Three flat copper rings, one for each phase of a 24 V motor, are stacked on a common axis behind its winding, and this part insulates each from the copper in front of it. The rings are 74.4 mm inside, 89 mm outside and 1.5 mm thick. They sit round a 74 mm plastic collar that is interrupted over a 90 degree sector, where each ring's terminal runs inward past the edges of its neighbours. Welded coil ends stand from 48.8 mm radius outward and must stay free. The place can reach 130 °C and is varnished afterwards; each layer may take up to 1 mm. Volume: 18,000 a year.

At 24 V the insulation needs little thickness but must be stiff enough to lie flat between rings. Polyester board of 0.5 mm does that, suits 130 °C, and is cut on a steel-rule die.

The outside is 91 mm, so the film laps 1 mm past the copper and still stays 3.3 mm inside the coil ends. The bore is 74.2 mm, which centres it on the collar with 0.1 mm all round. There it hardly laps the copper; the collar and varnish close that edge.

In the terminal sector there is no collar, and one ring's terminal crosses the next ring's inner edge. Here the film reaches in to 35.8 mm radius, 1.4 mm past the copper. This step fits the collar's gap, so the spacer can only go on at the right angle.

CAD program (CadQuery, mm):

```python
"""Ring spacer."""

import cadquery as cq

FRAME = 130
HALF = FRAME / 2
BUS_ID = 74.4
BUS_OD = 89
SPACER_T = 0.5
SPACER_LAP = 1

BUS_R = (BUS_ID + BUS_OD) / 4
TERMINAL_SECTOR = [(0, 0), (HALF, HALF), (-HALF, HALF)]
reach = BUS_R

sector = (
    cq.Workplane("XY", origin=(0, 0.8, 0))
    .polyline(TERMINAL_SECTOR)
    .close()
    .extrude(SPACER_T)
)
flap = (
    cq.Workplane("XY")
    .circle(reach)
    .circle(BUS_ID / 2 - SPACER_LAP - 0.4)
    .extrude(SPACER_T)
    .intersect(sector)
)

result = (
    cq.Workplane("XY")
    .circle(BUS_OD / 2 + SPACER_LAP)
    .circle(BUS_ID / 2 - 0.1)
    .extrude(SPACER_T)
    .union(flap)
)
```
